Plastic screw caps close the air bottles of a soccer robot, and under steady pressure the thread tries to spread them, so each needs a ring that holds it round; four rings are made a year. The cap is 34.08 mm in diameter, and the ring may cover the last 17.25 mm of it towards the bottle, where the thread is. Beyond the cap's end the bottle's neck, 26 mm across behind a 28 mm bead, runs on for 5 mm to a collar of 33 mm diameter, and at the relief valve's 9 bar the cap holds back about 435 N, of which the sloping thread turns at most 160 N outwards.

The ring has to stay stiff for months while the plastic inside it would creep, so it is metal: 6061-T6, turned and bored from tube.

Its bore is 34 mm, so it presses onto the cap with 0.08 mm of interference and supports the thread before any pressure comes on. The wall is 2 mm. The 160 N outward push makes only 160 / 2π = 25 N of hoop tension, under 1 MPa over the 34 mm² section, so the press fit loads the ring more than the air does.

A press fit on plastic may loosen, and therefore the bottle end has a lip 1 mm thick with a 28.5 mm bore. It passes over the neck but not over the cap or the collar. Caught between these two, the ring can slip 4 mm at most and still covers 13 mm of the cap.

CAD program (CadQuery, mm):

```python
"""Cap ring. Keeps the cap from spreading. Its lip is caught between the cap and the bottle's collar."""

import cadquery as cq

LEAD_IN = 0.4
TANK_CAP_D = 34
RING_D, RING_L, RING_LIP, RING_LIP_BORE = 38, 17, 1, 28.5

ring = (
    cq.Workplane("XY")
    .circle(RING_D / 2)
    .extrude(RING_L + RING_LIP)
    .faces("<Z")
    .workplane()
    .cboreHole(RING_LIP_BORE, TANK_CAP_D, RING_L)
)

# a lead-in at each outer edge and at the bore's mouth
ring = ring.faces("<Z").edges().chamfer(LEAD_IN)
ring = ring.faces(">Z").edges(cq.selectors.RadiusNthSelector(-1)).chamfer(LEAD_IN)

result = ring
```
